- Bearing for the undriven end of a swinging wiper on a facade robot; a servo drives the other end.
- An 8 mm steel pin, fixed in the wiper's arm, reaches 20 mm into this part and turns in it by 30 degrees either way.
- The pin's axis is 25.5 mm from the flat inner face of a sheet channel, at the middle of its height. The channel is 56 mm high inside.
- Two 2.9 mm tapping screws come through 4.5 mm holes in the channel, 32 and 12 mm from the arm's face, the first 10 mm above the axis and the second 10 mm below.
- The arm's face must not be touched.
- Load: 15 N, mostly toward the channel.
- Wash water, no grease; 60 a year.

The load is small and the motion slow, so a plain hole in nylon is enough: 15 N on 8 x 20 mm is 0.09 MPa. PA12 runs on a steel pin in water without grease. At 60 a year, printing from powder needs no tool and makes block and bearing in one piece.

The bore is 8.3 mm, which leaves 0.3 mm for the pin and for small errors in line with the servo. It is 23.5 mm deep, so the pin doesn't touch bottom, and has a lead-in for assembly.

The block is 36 mm high at the channel and narrows to 20 mm beyond the pin, with 5.8 mm of wall round the bore there. The wiper pushes it against the channel, so two screws are enough. Their 2.3 mm pilot holes are 12 mm deep and end short of the bore. The end face stops 0.5 mm short of the arm. The screws have 0.8 mm of play either way in the channel's holes, more than this gap, so a 0.5 mm shim is held between block and arm while they are tightened.

The part in build123d (millimetres):

```python
"""Pivot block, drawn at its place in the robot: X runs along the pin, +Y away from the channel and Z up.

The channel's inner face is at y = -165.5, the arm's face at x = 362, and the pin's axis at y = -140, z = 766."""

from functools import cache
from build123d import *

X, Y, Z = Vector(1, 0, 0), Vector(0, 1, 0), Vector(0, 0, 1)
CUT = Mode.SUBTRACT
PANEL = 3.04
LEAD = 0.5  # lead-in chamfer
FRONT = -170
DECK_Y = FRONT - PANEL
BUFFER = 4.5
UPPER_SEAT = DECK_Y + BUFFER
CHANNEL_Z = (735, 797)
CHANNEL_IN = UPPER_SEAT + PANEL
PIVOT = (-140, sum(CHANNEL_Z) / 2)
WIPER_HALF = 362
SERVO_X, PIVOT_SCREWS = (320, 360), [(330, PIVOT[1] + 10), (350, PIVOT[1] - 10)]


def spot(at, way=Z, across=None):
    """A place whose own Z points along way."""
    return Plane(origin=at, z_dir=way, x_dir=across).location


def at_y(y, points):
    return [(x, y, z) for x, z in points]


def outline(points, mode=Mode.ADD):
    """A polygon; a third number rounds that corner."""
    face = Face(Wire.make_polygon([p[:2] for p in points]))
    for x, y, r in (p for p in points if len(p) > 2):
        face = face.fillet_2d(r, [face.vertices().sort_by_distance((x, y, 0))[0]])
    add(face if face.normal_at().Z > 0 else -face, mode=mode)


def peg(points, way, d, length, mode=Mode.ADD):
    with Locations(*[spot(p, way) for p in points]):
        Cylinder(d / 2, length, align=(Align.CENTER, Align.CENTER, Align.MIN), mode=mode)


def drill(points, way, d, depth):
    peg(points, way, d, depth, CUT)


def lead_in(points, way, d):
    with Locations(*[spot(p, way) for p in points]):
        Cone(d / 2 + LEAD, d / 2, LEAD, align=(Align.CENTER, Align.CENTER, Align.MIN), mode=CUT)


@cache
def make_pivot_block():
    (x0, x1), (y, z) = SERVO_X, PIVOT
    with BuildPart() as part:
        with BuildSketch(Plane.YZ.offset(x0)):
            outline([(CHANNEL_IN, z - 18), (y + 10, z - 10, 8), (y + 10, z + 10, 8), (CHANNEL_IN, z + 18)])
        extrude(amount=WIPER_HALF - 0.5 - x0)
        drill([(WIPER_HALF, y, z)], -X, 8.3, 24)
        lead_in([(WIPER_HALF - 0.5, y, z)], -X, 8.3)
        drill(at_y(CHANNEL_IN, PIVOT_SCREWS), Y, 2.3, 12)
    return part.part


result = make_pivot_block()
```
